Four of these hold the heated head of a wafer hot plate above its electronics, and should pass as little heat down as they can.

Each stands between a steel tray above and a painted steel deck below, round an M5 stud welded to the tray. The stud has a weld collar 6.5 mm across and 1 mm high at its root. A nut under the deck clamps the joint at 2.5 N m, about 2.5 kN; the head adds 15 N a post. Screw heads hang 9 mm below the tray and need air beneath them. The head must stand level. Solvent may drip past. Yearly need: 1200.

Stainless steel 304 conducts less than a tenth as well as aluminium and does not mind solvent, so the post is turned from 304 tube and tumbled.

It is 20 mm long, which leaves 11 mm of air under the hanging screw heads. Both ends are faced, and all four are cut to one length so that the head stands level.

The 7 mm bore clears the stud's 6.5 mm weld collar, so the post seats on the tray and not on the weld. With 12 mm outside, the ring has 75 mm²: the clamp load makes 33 MPa, and heat flow is 16 × 75×10⁻⁶ / 0.02 = 0.06 W/K.

The part in CadQuery (millimetres):

```python
"""Post."""

import cadquery as cq

POST_D = 12
POST_BORE = 7
POST_H = 20
outside = POST_D
bore = POST_BORE
height = POST_H

sleeve = cq.Workplane("XY").circle(outside / 2).circle(bore / 2).extrude(height)

result = sleeve
```
